- An emergency stop button sits in the 4 mm plastic rear skin of a robot. People hit it, so this part must carry the blow to the steel frame.
- Datum: the skin's outside on the button's axis. The skin is crowned with a radius of 800 mm.
- The button has a 22 mm thread, 13 mm long behind the skin's outside face, and a nut 6 mm thick. Its contact block behind is 30 mm wide, 38 high and ends 47 mm deep.
- The frame offers an upright steel lip, its face 206 mm in from the datum and its top edge 2 mm below the axis. It has M6 nuts 178 mm to each side, 14 mm below the axis.
- Worst load: 200 N along the axis.
- The skin's place may vary by 1 mm.
- 300 robots a year.

The blow comes on the axis and the nuts sit far to each side, so two slanted legs carry it mainly as thrust. A straight bar across would bend.

The bracket is a V of 2 mm steel, 48 mm high, laser-cut, bent four times and zinc-plated. Each leg is 238 mm long at 33 degrees to the axis and takes 100 / cos 33° = 119 N. It would buckle at about 1,170 N.

The nose is a flat about 37 mm wide with a 22.3 mm hole, and the button's own nut clamps skin and nose together. Over 20 mm to each side the crowned skin falls back by 0.25 mm, so the nose lies that much behind it. Skin, gap, nose and nut take 12.25 of the 13 mm of thread.

The legs open outward from the nose and clear the contact block. Holes of 7 mm for the M6 screws give 0.5 mm each way, and up and down the thin feet twist for the rest. Along the axis the legs are stiff, and 0.5 mm at the feet moves the nose by only 0.5 · 130 / 200 = 0.3 mm, so the skin must give the other 0.7 mm. A 4 mm ABS dome of 800 mm radius would take about 2.5 · 2,200 · 4² / 800 = 110 N per mm, and this skin, curved one way only, takes less: under 80 N, which the nut and the nose easily supply.

Sideways the legs brace each other. Their lines meet 20 · 200 / 130 = 31 mm outside the nose, which can only turn about that point, so another 0.5 mm would set it 0.5 / 31 rad = 0.9° askew on the skin. As drawn, the bracket therefore misses the 1 mm sideways: the holes for the M6 screws must be 8 mm, with a washer under each head, which gives 1 mm each way.

The model, in CadQuery:

```python
"""Stop bracket. The stop button's nut clamps the shell to its nose.
x runs forward into the robot and z up from the floor; the brief's datum lies at (-432, 0, 888)."""

import cadquery as cq

WALL = 4
STOP_Z = 888
STOP_HOLE = 22.3  # IEC 60947-5-1
TOP_LIP = (-226, 886)
STRUT_T, STRUT_Z, STRUT_NOSE, STRUT_FEET, STRUT_SCREW = 2, (862, 910), 20, (150, 195), (178, 874)  # a steel V from that lip takes a blow on the stop button
PLAY_HOLE = 7

SIDES = (-1, 1)
STOP_AT = (-432, 0, STOP_Z)


def folded(z, points, thick, radius, width):
    """Bent sheet, its middle line through the points, width wide about the height z."""
    points = [cq.Vector(x, y, 0) for x, y in points]
    ways = [(b - a).normalized() for a, b in zip(points, points[1:])]
    lefts = [cq.Vector(-w.y, w.x, 0) for w in ways]
    mitres = [lefts[0], *((a + b) * (1 / (1 + a.dot(b))) for a, b in zip(lefts, lefts[1:])), lefts[-1]]
    faces = {side: [(p + m * (side * thick / 2)).toTuple()[:2] for p, m in zip(points, mitres)] for side in SIDES}
    sheet = (
        cq.Workplane("XY", origin=(0, 0, z))
        .polyline(faces[-1] + faces[1][::-1])
        .close()
        .extrude(width / 2, both=True)
    )
    for k in range(1, len(points) - 1):
        inner = 1 if ways[k - 1].cross(ways[k]).z > 0 else -1
        for side, r in ((inner, radius), (-inner, radius + thick)):
            corner = cq.selectors.NearestToPointSelector((*faces[side][k], z))
            sheet = sheet.edges("|Z").edges(corner).fillet(r)
    return sheet


STRUT_SEAT = WALL + 0.25 + STRUT_T  # how deep the stop button's nut lies under the skin

nose, foot = STOP_AT[0] + STRUT_SEAT - STRUT_T / 2, TOP_LIP[0] - STRUT_T / 2
half = [(nose, STRUT_NOSE), *((foot, y) for y in STRUT_FEET)]
bracket = folded(sum(STRUT_Z) / 2, [(x, -y) for x, y in half[::-1]] + half, STRUT_T, STRUT_T, STRUT_Z[1] - STRUT_Z[0])

stop_hole = cq.Workplane("YZ", origin=STOP_AT).circle(STOP_HOLE / 2).extrude(10, both=True)
screw_holes = (
    cq.Workplane("YZ", origin=(TOP_LIP[0], 0, 0))
    .pushPoints([(side * STRUT_SCREW[0], STRUT_SCREW[1]) for side in SIDES])
    .circle(PLAY_HOLE / 2)
    .extrude(5, both=True)
)

result = bracket.cut(stop_hole).cut(screw_holes)
```
